Cartridge fuses of 20.6 mm diameter, with ferrules 13 mm long, snap into a pair of these clips and are pulled out by hand when they blow. Each clip carries 30 A at 600 V and holds its ferrule with the fuse's centre 19 mm above a flat copper conductor as narrow as 14 mm. Two 2.5 mm rivets, 6.4 mm apart along the fuse's axis, fasten it there. A moulded fuse stop stands 7.3 mm from the clip's middle, toward the fuse's end, and barriers leave about 45 mm across the fuse. The grip should be about 17 N a side, with the ferrule spreading each side by 0.1 to 0.3 mm from its drawn shape. The switch is for dry rooms; with six clips in each, the yearly need is 24,000.

Holding a fuse and feeding it are one job if the clip is springy and conducts, hence phosphor bronze strip, 0.8 mm thick, with silver plating for the joint. A small progressive die forms it from strip of constant width, worthwhile at 24,000 a year.

The width is 14 mm: it covers the 13 mm ferrule and stays 0.3 mm off the fuse stop. Each leg then carries 15 / 11.2 = 1.3 A/mm², or 2.1 beside the rivet holes.

The legs rise from a foot that fits a 14 mm conductor and lean out 12 degrees to a cradle of 10 mm radius. The ferrule's radius is 10.3 mm, so it spreads each side by 0.3 mm. The legs are also set inward in the die, to reach an estimated 17 N.

The cradle wraps from 12 degrees below the fuse's middle to 20 above. Over it the throat narrows to 17.5 mm, so the fuse snaps in and stays. The tips flare to a mouth of about 22 mm, wider than the ferrule, which guides it in.

CAD program (build123d, mm):

```python
"""Fuse clip."""

from math import cos, radians, sin, tan
from build123d import *

LEAF = 0.8
LEAF_BEND = 2.4
SMALL_HOLE = 2.6
RIVET_PAIR = (-3.2, 3.2)
STRAP = 14
FUSE_D = 20.6
FUSE_RISE = 19
CLIP_GRIP = 0.3
LOW = (Align.CENTER, Align.CENTER, Align.MIN)
X = Vector(1, 0, 0)


def polar(r, angle):
    return Vector(r * cos(radians(angle)), r * sin(radians(angle)))


def strip(points, t, width, radius):
    """A strip bent along a middle line of (y, z) points, with inside radii."""
    radii = radius if isinstance(radius, list) else [radius] * (len(points) - 2)
    with BuildPart() as bent:
        with BuildLine(Plane.YZ) as middle:
            FilletPolyline(*points, radius=[r + t / 2 for r in radii])
        start, second = (Vector(0, *p) for p in points[:2])
        with BuildSketch(Plane(start, X, second - start)):
            Rectangle(width, t)
        sweep(path=middle.line)
    return bent.part


def both_sides(half):
    return [(-y, z) for y, z in reversed(half)] + half


def holes(points, d, depth, plane=Plane.XY):
    with BuildPart() as cores:
        with Locations(plane), Locations(*points):
            Cylinder(d / 2, depth, align=LOW)
    return cores.part


def cut(tool):
    add(tool, mode=Mode.SUBTRACT)


def spring_fork(half, width, radius, t=LEAF, rivets=RIVET_PAIR, hole=SMALL_HOLE):
    """A U of spring strip on z = 0 with rivet holes in its floor."""
    with BuildPart() as fork:
        add(strip(both_sides(half), t, width, radius))
        cut(holes([(x, 0) for x in rivets], hole, t))
    return fork.part


r, below, above = FUSE_D / 2 - CLIP_GRIP, 12, 20  # the cradle wraps from below the fuse's middle to above it
wrap, middle = radians(above + below) / 2, r + LEAF / 2
knee = Vector(0, FUSE_RISE) + polar(middle / cos(wrap), (above - below) / 2)
throat = knee + polar(middle * tan(wrap) + 2.5, 90 + above)
tip = throat + polar(5.5, 62)
foot = knee.X - (knee.Y - LEAF / 2) * tan(radians(below))

result = spring_fork([(foot, LEAF / 2), *[(p.X, p.Y) for p in (knee, throat, tip)]], STRAP, [LEAF_BEND, r, LEAF_BEND] * 2)
```
